This deck closes the top of a quadcopter's body and carries its battery. Positions are from the craft's middle, with y toward the tail.

It rests on eight 5 mm standoffs with M3 threads at (±12, -69.5), (±14, -33.5), (±14, 33.5) and (±12, 75.5). Two upright plates below, 2 mm thick and centred at x ±11, each push a tab 12 mm long and 1.8 mm high into the deck at y -51. A flat camera mount covers that area from above.

Between those plates a 14 mm lens swings up to 45 degrees. Its pivot is at y -53, 15 mm below the deck, and its front is 17 mm from the pivot.

The battery presses down with 17 N at full thrust. Two 16 mm straps loop round the deck at y 15 and 45 and must not creep. Two 3.5 mm leads, side by side under the deck at y 64, rise to a plug at y 78. We build 300 a year, and crashes are normal.

Crashes decide the alloy: 7075-T6 yields at nearly twice the stress of 6061. Laser cutting from 2 mm sheet gives every opening in one pass.

The battery is the steady load. Taken as 17 N in the middle of the 67 mm span between standoffs, it bends a section with 12 mm of metal beside the 20 mm window. That gives 285 N mm / 8 mm³ = 36 MPa, so the four deck windows are affordable.

The edge is 16 mm from the centre where the straps lie and 18.5 mm at the middle standoffs. The shoulders between stop the straps from creeping together. Like shoulders, 18.5 mm from the centre, at y -1 to 6 and y 54 to 61 stop them from creeping apart. With a straight edge there, the front strap could slide over 25 mm toward the nose, and the rear one would be free toward the tail.

At the front, a notch 16 mm wide reaches back to y -57.5, because at 45 degrees the lens rises into the deck's thickness just there. It clears the notch's rear edge by (15 - 4.5) x 0.707 - 7 = 0.4 mm. A notch that ended at y -58 would leave only 0.07 mm, which cutting error and play at the pivot can use up. A 12 mm notch in the tail passes the battery leads.

The tabs' slots are 12.15 x 2.15 mm, with relieved corners so that square tabs enter fully. The tabs stay below the top face, so the camera mount lies flat.

The model, in CadQuery:

```python
"""Top plate."""

import math

import cadquery as cq

PLATE_T = 2
M3_CLEAR = 3.2
NOSE_POST, FRONT_POST, REAR_POST, TAIL_POST = (12, -69.5), (14, -33.5), (14, 33.5), (12, 75.5)
TOP_FRONT = -73.5
TAIL_END = 79.5
NOSE_HALF = 15.5
WAIST_HALF = 18.5
TAIL_HALF = 16
TAB_Y = -51
TAB_L = 12
TAB_PLAY = 0.15
SLOT_RELIEF = 0.8
TOP_OUTLINE = [(8, -57.5, 3), (8, TOP_FRONT, 3.5), (NOSE_HALF, TOP_FRONT, 3.5), (NOSE_HALF, -46, 20), (WAIST_HALF, -38, 8), (WAIST_HALF, -29, 8),
               (TAIL_HALF, -22, 15),
               (TAIL_HALF, -1, 1.5), (WAIST_HALF, 1.5, 1.5), (WAIST_HALF, 3.5, 1.5), (TAIL_HALF, 6, 1.5),  # the shoulder ahead of the front strap
               (TAIL_HALF, 25, 4), (WAIST_HALF, 29, 4), (WAIST_HALF, 34.5, 1.5), (TAIL_HALF, 37, 1.5),
               (TAIL_HALF, 54, 1.5), (WAIST_HALF, 56.5, 1.5), (WAIST_HALF, 58.5, 1.5), (TAIL_HALF, 61, 1.5),  # the shoulder behind the rear strap
               (TAIL_HALF, TAIL_END, 3.9),
               (6, TAIL_END, 3.9), (6, 66.5, 4)]
DECK_WINDOWS = [(-15, 20, 15, 3), (3, 20, 15, 3), (21, 20, 15, 3), (48, 20, 19, 3)]
MOUNT_WINDOW = (-42, 14, 25, 4)
NOSE_W = 20


def pair(*spots):
    return [(side * x, y) for x, y in spots for side in (-1, 1)]


def rounded(corners):
    """A closed outline through corners (x, y, radius)."""
    outline = cq.Workplane("XY")
    for i, (x, y, radius) in enumerate(corners):
        corner = cq.Vector(x, y)
        back = (cq.Vector(*corners[i - 1][:2]) - corner).normalized()
        ahead = (cq.Vector(*corners[(i + 1) % len(corners)][:2]) - corner).normalized()
        half = back.getAngle(ahead) / 2
        reach = radius / math.tan(half)
        start, end = corner + back * reach, corner + ahead * reach
        middle = corner + (back + ahead).normalized() * (radius / math.sin(half) - radius)
        outline = outline.lineTo(start.x, start.y) if i else outline.moveTo(start.x, start.y)
        outline = outline.threePointArc((middle.x, middle.y), (end.x, end.y))
    return outline.close()


def symmetric(corners):
    """The same from the corners of its +x half."""
    return rounded(corners + [(-x, y, r) for x, y, r in reversed(corners)])


LONG_POSTS, SHORT_POSTS = pair(NOSE_POST, FRONT_POST), pair(REAR_POST, TAIL_POST)
CHEEK_X = NOSE_W / 2 + PLATE_T / 2


def tab_slots():
    """The slots for the camera plates' tabs, relieved at their corners."""
    wide, long = PLATE_T + TAB_PLAY, TAB_L + TAB_PLAY
    dx, dy = (wide - SLOT_RELIEF / 2) / 2, (long - SLOT_RELIEF / 2) / 2
    spots = pair((CHEEK_X, TAB_Y))
    reliefs = [(x + i * dx, y + j * dy) for x, y in spots for i in (-1, 1) for j in (-1, 1)]
    slots = cq.Workplane("XY").pushPoints(spots).rect(wide, long).extrude(PLATE_T)
    return slots.union(cq.Workplane("XY").pushPoints(reliefs).circle(SLOT_RELIEF / 2).extrude(PLATE_T))


plate = (
    symmetric(TOP_OUTLINE)
    .extrude(PLATE_T)
    .cut(cq.Workplane("XY").pushPoints(LONG_POSTS + SHORT_POSTS).circle(M3_CLEAR / 2).extrude(PLATE_T))
    .cut(tab_slots())
)
for y, width, length, radius in [*DECK_WINDOWS, MOUNT_WINDOW]:
    plate = plate.cut(
        cq.Workplane("XY", origin=(0, y, 0))
        .box(width, length, PLATE_T, centered=(True, True, False))
        .edges("|Z")
        .fillet(radius)
    )

result = plate
```
